A folding lift arm needs an end stop for its elbow, one on each side of the inner arm. Your part holds the rubber buffer there.

Datum: the vertical elbow axis and the inner arm's centre line. The inner arm is a steel box 80 mm wide and 160 deep. Fully folded, the outer arm lies at 40° to it. The outer arm's flank, 45 mm from its own centre line, must then just touch the buffer, 225 mm from the elbow axis and 45 mm below the inner arm's top.

The buffer is 40 mm across and 30 long, with an M8 stud 10 mm long, and stands square to that flank. A brisk swing by hand presses it with about 1 kN. Nothing may stand in the outer arm's way except the buffer. 400 a year, for a painted machine used indoors.

The buffer's seat must lie parallel to the folded arm, 40° off the inner arm's side. An angle does this with one bend: a 64 × 64 mm seat behind the buffer, and a leg that runs square from it to the inner arm. The geometry makes the leg 90 mm long. Its end is cut square, so one edge meets the arm and the weld fills the 5 mm wedge.

The push acts 38 mm beside the leg's middle: 1 kN × 38 mm on a 64 × 8 mm section is 56 MPa. The same 8 mm gives the M8 stud one diameter of thread in the plain plate, without a nut.

The piece is symmetrical about its middle, so one part fits both sides. S235, laser cut and bent to a 10 mm inside radius, then tapped.

The part in FreeCAD (millimetres):

```python
"""Buffer bracket. The origin lies on the seat's face, on the axis of the buffer's stud, 22 mm from the seat's free edge: z points through the buffer to the folded outer arm, x along that arm away from the elbow. The leg runs toward -z, to the inner arm."""

import math

import FreeCAD as App
import Part
from FreeCAD import Vector

FOLD = 140  # degrees from straight, each way, where the outer arm meets a buffer
ARM_W = 80
PLATE_T = 5
BUFFER_H = 30
BUFFER_AT = 225
ANGLE_T, ANGLE_R, ANGLE_W, ANGLE_TOE, ANGLE_HEEL = 8, 10, 64, 22, 42
ROOT_HALF = ARM_W / 2 + PLATE_T

OPEN = math.radians(180 - FOLD)
ANGLE_LEG = ((BUFFER_AT + ANGLE_HEEL - ANGLE_T) * math.sin(OPEN) - ARM_W / 2) / math.cos(OPEN) - ROOT_HALF - BUFFER_H


def point(x, z):
    """A point of the section, on the bracket's side at -y."""
    return Vector(x, -ANGLE_W / 2, z)


def bend(r):
    """The quarter arc of radius r about the bend's centre, from the seat to the leg."""
    x, z = inside - ANGLE_R, -ANGLE_T - ANGLE_R
    d = r * math.sqrt(0.5)
    return Part.Arc(point(x, z + r), point(x + d, z + d), point(x + r, z)).toShape()


inside = ANGLE_HEEL - ANGLE_T
bend_x, bend_z = inside - ANGLE_R, -ANGLE_T - ANGLE_R
section = Part.Wire([
    Part.LineSegment(point(-ANGLE_TOE, 0), point(bend_x, 0)).toShape(),
    bend(ANGLE_R + ANGLE_T),
    Part.LineSegment(point(ANGLE_HEEL, bend_z), point(ANGLE_HEEL, -ANGLE_LEG)).toShape(),
    Part.LineSegment(point(ANGLE_HEEL, -ANGLE_LEG), point(inside, -ANGLE_LEG)).toShape(),
    Part.LineSegment(point(inside, -ANGLE_LEG), point(inside, bend_z)).toShape(),
    bend(ANGLE_R),
    Part.LineSegment(point(bend_x, -ANGLE_T), point(-ANGLE_TOE, -ANGLE_T)).toShape(),
    Part.LineSegment(point(-ANGLE_TOE, -ANGLE_T), point(-ANGLE_TOE, 0)).toShape(),
])
part = Part.Face(section).extrude(Vector(0, ANGLE_W, 0))
part = part.cut(Part.makeCylinder(8 / 2, ANGLE_T, Vector(0, 0, -ANGLE_T)))

result = part
Part.show(result)
```
